Half of the housing round an arm support's upright link. Datum: shoulder axle, y up the link, x forward, z outward from the seam with the opposite half.

- It mounts on an aluminium plate whose outer face is at z 31, with M3 threads at (−22, 358), (13, 287) and (0, 26). Base plates start at z 38; between them the link leans 45° back and 25° forward from upright.
- Round the shoulder, a pulley sweeps 54 mm radius inside. A fixed rim stands at 59.5 mm outside, in front, and ends 4 mm below the axle's centre.
- Stops and a carriage work below the axle, which carries a 14 mm spacer. The shell must come off without removing the axle.
- At the elbow (0, 430) a hub of 35 mm radius turns. Its rod socket, ±8 mm thick, swings 50° either way from square. With the rod square, a lug under the socket, 58.5 to 71.5 mm out from the elbow, reaches 20.5 mm below the elbow's centre.
- A 2 mm wire at (−34, 71), parallel to the axle, ends in this half, 32.5 mm from the seam.

Users touch and see it; it gets wiped and splashed, from cold car to warm room. 200 a year, and a mould is allowed.

Visible, curved and handled daily, this is the place for a mould. I choose glossy ABS with 2.5 mm walls and drafted sides, drawn square to the seam.

The shoulder end is round about the axle, so its gap stays constant as the link leans. From the 54 mm sweep, 2 mm of air and the wall give 58.5 mm, which leaves 1 mm to the rim. Below, the shell is open, and a slot from the axle downward lets it lift off past the spacer.

The outer flat lies at z 35.5, 2.5 mm from the base plates. Bosses and three low ribs bridge the gap to the link plate. The lowest screw stands in a slot with 1 mm of float each way: over 332 mm and 30 K, ABS grows about 0.6 mm more than aluminium.

At the elbow a disc of about 40 mm radius covers the hub. It starts 12 mm from the seam, so the socket passes. A scoop in the front clears the lowered rod. A small boss holds the wire.

The part in FreeCAD (millimetres):

```python
"""Near shell."""

import math

import FreeCAD as App
import Part
from FreeCAD import Vector

LINK_L = 430  # shoulder to elbow
LINK_BACK = 45
CLEAR = {3: 3.4, 4: 4.5, 5: 5.5, 6: 6.6}
SPACER_D = 14
GAITER_HEM = (-34, 71)
GAITER_WIRE = (2, 65)
HEM_BOSS = (5, 3)
PLATE_Z, LINK_T = 26, 5  # inner face and thickness of the link plates
SHELL_H, SHELL_WALL, SHELL_BAND = 35.5, 2.5, 10  # half thickness; wall; the upright band beside the seam
SHELL_REAR = [((-60, 58), (-55, 56)), ((-44, 73), (-39, 71)), ((-36.3, 90), (-32, 88)), ((-34.5, 115), (-30.5, 115)),
              ((-34.5, 170), (-30.5, 170)), ((-34.5, 240), (-30.5, 240)), ((-34.5, 310), (-30.5, 310)), ((-35, 355), (-30.3, 355)),
              ((-36.5, 382), (-29.3, 382)), ((-38.5, 400), (-26, 400)), ((-40, 417), (-19.5, 417)), ((-39, 450), (-2, 450))]  # at the seam, on the flat
SHELL_FRONT = [((26, 450), (16, 450)), ((30, 410), (18, 410)), ((33, 380), (20, 380)), ((38, 353), (23, 353)), ((46, 312), (28, 312)),
               ((52.5, 270), (32, 270)), ((54, 225), (32.5, 225)), ((54, 160), (32, 160)), ((54, 90), (32, 90)), ((54, 30), (33, 30)),
               ((52, 0), (33, 0))]
SHELL_SCOOP = [(-30, 424), (-14, 432), (-6, 439), (1, 441), (7.5, 436.5), (10.5, 428), (13.5, 410), (15.5, 389), (18.5, 371), (26, 359), (37, 350), (56, 341)]  # 4 clear of the socket's lug
SHELL_HUB, SHELL_TAIL, SHELL_EYE = 58.5, (-44, 73), 18  # round about the shoulder; the rear wall's end; the flat round the axle
DISC_R, DISC_GAP, DISC_RIM, DISC_EDGE, DISC_BOSS = 40.5, 12, 23, 1, (25, 34)
SHELL_SLOT = (412, 383)  # where the rear and front walls end between the discs
SHELL_SCREWS = [(-22, 358), (13, 287), (0, 26)]
SHELL_BOSS, SHELL_FLOAT = 7, 2  # the lowest screw stands in a slot, which lets the shell shrink and grow along the link
SHELL_RIBS = (120, 215, 320)


def polar(r, angle, at=(0, 0)):
    return at[0] + r * math.cos(math.radians(angle)), at[1] + r * math.sin(math.radians(angle))


def polyline(points, z=0):
    """Straight edges through points (x, y) at a height."""
    return Part.makePolygon([Vector(x, y, z) for x, y in points]).Edges


def spline(points, z=0):
    """A smooth edge through points (x, y) at a height."""
    curve = Part.BSplineCurve()
    curve.interpolate([Vector(x, y, z) for x, y in points])
    return curve.toShape()


def arc(start, middle, end, z=0):
    return Part.Arc(*(Vector(x, y, z) for x, y in (start, middle, end))).toShape()


def radius_arc(start, end, radius, z=0):
    """The short arc between two points; it bulges to the left, or to the right if the radius is negative."""
    dx, dy = end[0] - start[0], end[1] - start[1]
    length = math.hypot(dx, dy)
    rise = math.copysign(abs(radius) - math.sqrt(radius ** 2 - length ** 2 / 4), radius)
    middle = ((start[0] + end[0]) / 2 - rise * dy / length, (start[1] + end[1]) / 2 + rise * dx / length)
    return arc(start, middle, end, z)


def inset(points, by):
    """A run of points moved to its right."""
    moved = []
    for i, (x, y) in enumerate(points):
        ways = [(Vector(*b, 0) - Vector(*a, 0)).normalize() for a, b in zip(points[max(i - 1, 0):i + 1], points[max(i - 1, 0) + 1:i + 2])]
        way = sum(ways, Vector()).normalize()
        moved.append((x + by * way.y, y - by * way.x))
    return moved


def limb(levels):
    """Ruled through outlines: (height, share of the way from seam to flat, inset)."""
    wires = []
    for z, share, by in levels:
        rear, front = (inset([(a + (c - a) * share, b + (d - b) * share) for (a, b), (c, d) in rows], by) for rows in (SHELL_REAR, SHELL_FRONT))
        wires.append(Part.Wire([
            spline(rear, z),
            *polyline([rear[-1], front[0]], z),
            spline(front, z),
            *polyline([front[-1], (rear[0][0], front[-1][1]), rear[0]], z),
        ]))
    return Part.makeLoft(wires, True, True)


def scoop(by):
    """Takes the limb back to the tongue, and clears the socket when the rod is down."""
    wires = []
    for z, draft in ((-2, -0.8), (SHELL_H + 1, 0)):
        edge = inset(SHELL_SCOOP, by + draft)
        wires.append(Part.Wire([
            spline(edge, z),
            *polyline([edge[-1], (70, 342), (70, 470), (-50, 470), (-50, 424), edge[0]], z),
        ]))
    return Part.makeLoft(wires, True, True)


def disc(wall):
    r, (boss, top) = DISC_R - wall, DISC_BOSS
    foot = -1 if wall else DISC_GAP
    edge = [(r - 0.2, DISC_RIM - 0.2 * wall)] if wall else [(r - 0.2 - DISC_EDGE, DISC_RIM + DISC_EDGE), (r - 0.2, DISC_RIM - DISC_EDGE)]
    rim, step = edge[0], (boss - 0.5 * wall, top - 1.2 - 0.8 * wall)
    section = Part.Face(Part.Wire([
        *polyline([*edge, (r + 0.1 * wall, foot), (0, foot), (0, top - wall), (boss - 0.4 - 0.7 * wall, top - wall), step]),
        radius_arc(step, rim, 36 - wall),
    ]))
    section.Placement = App.Placement(Vector(0, LINK_L, 0), App.Rotation(Vector(1, 0, 0), 90))
    return section.revolve(Vector(0, LINK_L, 0), Vector(0, 0, 1), 360)


def shell_hub(wall):
    r, top = SHELL_HUB - wall, SHELL_H - wall
    hub = Part.makeCone(r, r - 0.7, SHELL_H, Vector(0, 0, -wall))
    return hub.makeFillet(2.5 - 0.6 * wall, [e for e in hub.Edges if e.BoundBox.ZMin > top - 0.01])


def shell_fixings(d, z, height):
    """A circle at each of the two upper screws, and a slot along the link at the lowest."""
    r, half = d / 2, SHELL_FLOAT / 2
    fixings = [Part.makeCylinder(r, height, Vector(x, y, z)) for x, y in SHELL_SCREWS[:2]]
    x, y = SHELL_SCREWS[2]
    slot = Part.Wire([
        *polyline([(x + r, y - half), (x + r, y + half)], z),
        arc((x + r, y + half), (x, y + half + r), (x - r, y + half), z),
        *polyline([(x - r, y + half), (x - r, y - half)], z),
        arc((x - r, y - half), (x, y - half - r), (x + r, y - half), z),
    ])
    fixings.append(Part.Face(slot).extrude(Vector(0, 0, height)))
    return fixings


def shell_outside():
    """The near shell as a solid: open below for the carriage and the stops, and slotted so that it lifts off the axle."""
    body = limb([(0, 0, 0), (SHELL_BAND - 1, 0, 0.2), (SHELL_BAND + 2, 0.08, 0.2), (SHELL_H - 1.2, 0.95, 0), (SHELL_H - 0.3, 0.99, 0.3), (SHELL_H, 1, 1.1)])
    body = body.cut(scoop(0))
    body = body.fuse(shell_hub(0)).removeSplitter()
    body = body.fuse(disc(0)).removeSplitter()
    wires = []
    for z, draft in ((-1, 0), (SHELL_H + 1, 0.7)):
        eye, tail = SHELL_EYE - draft, (SHELL_TAIL[0] + draft, SHELL_TAIL[1] + draft)
        heel, toe, slot = polar(eye, 207), polar(eye, 2 * draft - LINK_BACK), SPACER_D / 2 + 1 + draft
        lip = -math.sqrt(eye ** 2 - slot ** 2)
        wires.append(Part.Wire([
            *polyline([toe, polar(70, draft - LINK_BACK), (50, -80), (-90, -80), (-90, 84), polar(22, 117, tail), heel], z),
            radius_arc(heel, (-slot, lip), -eye, z),
            *polyline([(-slot, lip), (-slot, 0)], z),
            arc((-slot, 0), (0, slot), (slot, 0), z),
            *polyline([(slot, 0), (slot, lip)], z),
            radius_arc((slot, lip), toe, -eye, z),
        ]))
    return body.cut(Part.makeLoft(wires, True, True))


def shell_room():
    """All that the mould's core takes out of it."""
    top, (rear, front) = SHELL_H - SHELL_WALL, SHELL_SLOT
    room = limb([(-1, 0, 2.5), (SHELL_BAND - 1, 0, 2.8), (top, 0.9, 2.9)])
    room = room.cut(scoop(SHELL_WALL))
    room = room.fuse(shell_hub(SHELL_WALL)).removeSplitter()
    room = room.fuse(disc(SHELL_WALL)).removeSplitter()
    slot = [(-50, rear), (-20, rear), (0, front), (50, front), (50, 480), (-50, 480)]
    low = Part.Wire(polyline(slot + slot[:1], -1))
    high = low.makeOffset2D(-(DISC_GAP + 1) * math.tan(math.radians(1.5)), join=2)
    high.translate(Vector(0, 0, DISC_GAP + 1))
    room = room.fuse(Part.makeLoft([low, high], True, True)).removeSplitter()
    room = room.cut(shell_fixings(SHELL_BOSS, PLATE_Z + LINK_T, 3))  # bosses, which bear on the link plate
    room = room.cut(Part.makeCylinder(SHELL_BOSS / 2, 3, Vector(0, LINK_L, PLATE_Z + LINK_T)))
    hem = Vector(*GAITER_HEM, top - HEM_BOSS[1])
    room = room.cut(Part.makeCylinder(HEM_BOSS[0] / 2, HEM_BOSS[1] + 1, hem))
    room = room.fuse(Part.makeCylinder(GAITER_WIRE[0] / 2 + 0.1, HEM_BOSS[1], hem)).removeSplitter()  # socket for the gaiter's wire
    for y in SHELL_RIBS:
        room = room.cut(Part.makeBox(44, 1.4, SHELL_H - PLATE_Z - LINK_T, Vector(-22, y - 0.7, PLATE_Z + LINK_T)))
    return room


def make_near_shell():
    shell = shell_outside().cut(shell_room())
    shell = shell.cut(shell_fixings(CLEAR[3], SHELL_H - LINK_T, LINK_T))
    return shell.removeSplitter()


result = make_near_shell()
Part.show(result)
```
